When a robot's control fails, its forearm can fold down onto its lower arm, and this buffer must stop it before metal meets. It sits on a flat seat on the lower arm, about 115 mm wide, centred 240 mm from the elbow's axis. With the arms 31.5° apart the forearm's belly is 47 mm above the seat, and it closes by about 4 mm for each further degree, slightly tilted, so that one edge lands first. Elsewhere metal meets at 24°. The drive pushes with 4,000 N m and the forearm's weight and load add 1,070, which makes 21.5 kN at 236 mm from the elbow, as the tilt shifts the load a little. In a fault the forearm can come at up to 148° a second, with a load of 80 kg hung 1.04 m from the elbow, and the lower arm can swing toward it as fast, so that they close at up to 296° a second. Normal work stops at 70°, so it is rarely hit. Yearly need: 300.

The belly has to be caught early enough that the buffer can give and still leave a gap. At 36 mm high it is met at about 28.7°, which leaves 4.7° to metal.

I mill it from solid thermoplastic polyurethane (TPU) of 95 Shore A, as 300 blocks don't pay for a mould. It is 68 mm across the arm and 40 along it. Less the two screw holes, 2,516 mm² carry 21.5 kN: 8.5 MPa. With an assumed modulus of 40 MPa it gives 21% on average, and I expect about 13 mm at the edge that lands first. This needs a press test.

That holds for a steady push only. The buffer alone can't stop the forearm at full speed, even with the lower arm still: the 80 kg alone bring 290 J, and the push adds 416 J over the 4.7° to metal. By then the block has given about 15 mm on average and taken some 310 J, less than half. So I ask the cabinet's designer to give its stop circuit an angle limit of its own, apart from the control, that cuts all drives and drops their brakes at 68°, and anywhere below 100° if the arms close faster than 148° a second. It can take angle and speed from the encoders of the two arms' motors, whose cables already run to the cabinet. Normal work has to stay under that speed there. From 68° the arms must come to rest within 39°, and from 100° within 71°, before the forearm meets the buffer. Stops with full load, from 148° a second at 68° and from 296° a second at 100°, have to prove it. If the arms run on further, the 148° a second has to come down and the 100° go up. Until the limit is in and proven, a forearm at full speed can still end metal on metal, so no robot may ship without it.

Two M6 button screws, 30 mm apart, hold it. Their heads sit on a 6 mm floor at the bottom of 11 mm wells, nearly 27 mm below the face, so the belly can't reach them.

CAD program (CadQuery, mm):

```python
"""Scoop buffer. The origin is on the lower arm's seat, under the buffer's middle, 240 mm from the elbow's axis; x runs across the arm and z away from the seat."""

import cadquery as cq

CLEAR = {3: 3.4, 4: 4.5, 5: 5.5, 6: 6.6, 8: 9, 10: 11, 12: 13.5, 16: 17.5}
SINK = {4: 8, 5: 10, 6: 11, 8: 15, 10: 18, 12: 20}


def pair(apart):
    return [(-apart / 2, 0), (apart / 2, 0)]


ELBOW_BUFFER = (68, 40, 20, 30, 6)
SCOOP_BUFFER = (*ELBOW_BUFFER[:2], 36, *ELBOW_BUFFER[3:])
BUFFER_R = 4

size = SCOOP_BUFFER

buffer = (
    cq.Workplane("XY")
    .box(*size[:3], centered=(True, True, False))
    .edges("|Z")
    .fillet(BUFFER_R)
    .faces(">Z")
    .workplane(origin=(0, 0, size[2]))
    .pushPoints(pair(size[3]))
    .cboreHole(CLEAR[6], SINK[6], size[2] - size[4])
)

result = buffer
```
